A small motor drives the rotors of a toy helicopter through this first gear. It goes on a plain 1.0 mm steel shaft that stands 5 mm out of the motor's face, and meshes at 5.80 mm centres with a 30-tooth nylon wheel of module 0.3, 20° and no profile shift, 9.72 mm across its tips, which lies 4.15 to 5.65 mm from that face. The reduction is 3.75 to 1. Motor and gear are fitted together through a 3.7 mm hole. At full thrust it carries 0.65 mN m at 33,500 rpm, next to a warm motor. The line has no curing glue, and 500,000 are needed a year.

30 / 3.75 gives 8 teeth. A profile shift of 0.35 thickens their roots and suits the 5.80 mm centres. The tooth force is only 0.65 / 1.22 = 0.53 N, so the bore decides the size: it leaves 0.35 mm of nylon under the roots, where 7 teeth with the same shift would leave 0.2 mm.

It is moulded in nylon, which stands the motor's warmth. The teeth are 2.7 mm long and overlap the wheel at both faces. A plain 3.2 mm collar above them lengthens the seat to 3.4 mm and still passes the 3.7 mm hole.

A plain shaft and no glue call for a forgiving press fit. Six half-round ribs, 0.9 mm across their tips, stand in a drafted 1.04 mm bore and flatten as the shaft enters. The bore is blind, so the shaft's end sets the height.

The part in FreeCAD (millimetres):

```python
"""Pinion. Pressed on until the motor's shaft meets the floor of its ribbed bore.
z = 0 is the end away from the motor, 6.1 mm from the motor's face; +z points to the motor."""

import FreeCAD as App
import Part
from FreeCAD import Vector
from math import acos, cos, degrees, pi, radians, sin, tan

PLAY = 0.2  # the ribs start this far under the bore's floor and stop this far short of its mouth
CRUSH, CRUSH_RIBS, CRUSH_PLAY = 0.1, (6, 0.2), 0.04  # the motor's shaft is pressed into half-round ribs: interference, number and width, least play between them
POST_DRAFT = 0.6
CASE_DRAFT = 0.9
TUBE_D = 2
MODULE, PRESSURE_ANGLE, BACKLASH = 0.3, 20, 0.04
DEDENDUM = 1.4  # deeper than the usual 1.25, to clear the wheel's teeth, which are longer than usual so that they still mesh when play lets the gears move apart
PINION = (8, 0.35, 1.2)
PINION_LONG, PINION_TEETH, PINION_FLOOR = 4.5, 2.7, 1.1
MOTOR_SHAFT = (1, 5)


def polar(radius, angle):
    return Vector(radius * cos(radians(angle)), radius * sin(radians(angle)), 0)


def crush_ribs(low, high, d=TUBE_D):
    """Straight ribs in a drafted bore. They flatten as the shaft enters, so that they grip over the whole scatter of the sizes and don't split the gear."""
    count, wide = CRUSH_RIBS
    rib = Part.makeCylinder(wide / 2, high - low, Vector((d - CRUSH + wide) / 2, 0, low))
    rib = rib.makeChamfer(wide / 3, [e for e in rib.Edges if isinstance(e.Curve, Part.Circle)])
    return [rib.rotated(Vector(0, 0, 0), Vector(0, 0, 1), 360 * k / count) for k in range(count)]


def tip_radius(gear):
    return MODULE * (gear[0] / 2 + gear[2])


def teeth(gear):
    """An involute spur gear with one tooth on +x."""
    count, shift, _ = gear
    pressure = radians(PRESSURE_ANGLE)
    base, root, tip = MODULE * count / 2 * cos(pressure), MODULE * (count / 2 - DEDENDUM + shift), tip_radius(gear)

    def half_angle(radius):
        roll = acos(min(base / radius, 1))
        return degrees((pi / 2 + 2 * shift * tan(pressure) - BACKLASH / MODULE) / count + tan(pressure) - pressure - tan(roll) + roll)

    start = max(base, root + 0.02)
    radii = [start + (tip - start) * f for f in (0, 0.2, 0.55, 1)]
    edges = []
    for k in range(count):
        middle, foot = 360 * k / count, half_angle(start)
        for way in (-1, 1):
            edges.append(Part.LineSegment(polar(root, middle + way * foot), polar(start, middle + way * foot)).toShape())
            flank = Part.BSplineCurve()
            flank.interpolate([polar(r, middle + way * half_angle(r)) for r in radii])
            edges.append(flank.toShape())
        edges.append(Part.Arc(*(polar(tip, middle + way * half_angle(tip)) for way in (-1, 0, 1))).toShape())
        edges.append(Part.Arc(polar(root, middle + foot), polar(root, middle + 180 / count), polar(root, middle + 360 / count - foot)).toShape())
    return Part.Face(Part.Wire(Part.sortEdges(edges)[0]))


def tapered(d, high, draft=CASE_DRAFT):
    """The two radii and the height of a round post with draft that is d across at its free end."""
    return d / 2 + high * tan(radians(draft)), d / 2, high


pinion = teeth(PINION).extrude(Vector(0, 0, PINION_TEETH))
pinion = pinion.fuse(Part.makeCylinder(tip_radius(PINION) + 0.05, PINION_LONG - PINION_TEETH, Vector(0, 0, PINION_TEETH)))
pinion = pinion.cut(Part.makeCone(*tapered(MOTOR_SHAFT[0] + CRUSH_PLAY, PINION_LONG - PINION_FLOOR, POST_DRAFT), Vector(0, 0, PINION_LONG), Vector(0, 0, -1)))
pinion = pinion.fuse(crush_ribs(PINION_FLOOR - PLAY, PINION_LONG - PLAY, MOTOR_SHAFT[0])).removeSplitter()

result = pinion
Part.show(result)
```
